- Job: the upper deck of a quadcopter's nose. It ties two front posts to the centre plate and carries the front end of the battery.
- Datum: the craft's centre, measured forward and off the midline.
- It lies on the centre plate, whose front edge is at 53 mm. M3 screws at 48 mm forward, 19 mm each side, go through both.
- Front posts: M3 screws at 127 mm forward, 17.5 mm each side.
- A battery pad, 27 x 24.5 mm, is stuck on top, centred at 55.5 mm. It brings 5 N.
- A 20 mm strap and one cable tie must pass through ahead of the pad.
- Camera: tilt axis 112 mm forward and 14 mm below the deck's underside. Its lens, 17 mm in diameter, reaches 23 mm from the axis and tilts 0 to 40° up, through the deck's level.
- Outdoors, hard landings. 1,000 a year.

The loads are small, so the deck is 2 mm phenolic laminate, routed flat in one piece.

The camera decides its front. At 40° the lens stands above the deck, so the plate ends in a fork, open forward. The fork is 20.4 mm wide near its root and widens to 27 mm at the prongs, against the 17 mm lens. Each prong ends in an ear round its post screw, with about 2.4 mm of laminate beside the 3.2 mm hole.

At the rear the deck starts 43 mm from the centre, which gives a 10 mm lap on the centre plate and room for the screws and the whole pad. It is 52 mm wide there.

Two slots, 27.5 x 3.2 mm and 29 mm apart, take the 20 mm strap. A keyhole between them takes the cable tie. Outline corners are rounded to 2.5 mm, which a router cuts easily and which leaves no sharp notch to start a crack.

The part in CadQuery (millimetres):

```python
"""Nose deck. The origin is the craft's centre, forward is -y, and the underside lies at z = 0."""

import cadquery as cq

M3_CLEAR = 3.2
DECK = 2
DECK_START = 43
DECK_POST = (19, 48)
NOSE_POST = (17.5, -127)
DECK_HALF = 21.5
FORK_HALF = 10.2
FORK_ROOT = -101.5


def pair(x, y):
    return [(x, y), (-x, y)]


def about_y(half):
    """A whole outline from its +x half."""
    return [*half, *[(-x, y) for x, y in reversed(half)]]


def rounded(points, radius):
    """A polygon with all its corners rounded."""
    return cq.Sketch().polygon([*points, points[0]]).vertices().fillet(radius).reset()


slotted = True

x, y = NOSE_POST
half = [(22, -DECK_START), (26, -48), (26, -62), (22, -67), (DECK_HALF, y - 1.5), (x + 2, y - 4.2), (x - 2, y - 4.2),
        (x - 4, y - 1.5), (x - 4, -123.5), (11.7, -121.5), (11.7, -116), (FORK_HALF, -114), (FORK_HALF, -104), (7.5, FORK_ROOT)]
deck = cq.Workplane("XY").placeSketch(rounded(about_y(half), 2.5)).extrude(DECK)
if slotted:
    deck = (
        deck
        .pushPoints(pair(14.5, -79)).slot2D(27.5, 3.2, 90).cutThruAll()  # strap slots
        .pushPoints([(0, -77.5)]).slot2D(15, 3, 90).cutThruAll()  # keyhole for a cable tie
        .pushPoints([(0, -84.5)]).circle(2.5).cutThruAll()
    )
deck = (
    deck
    .pushPoints([*pair(DECK_POST[0], -DECK_POST[1]), *pair(*NOSE_POST)])
    .circle(M3_CLEAR / 2)
    .cutThruAll()
)

result = deck
```
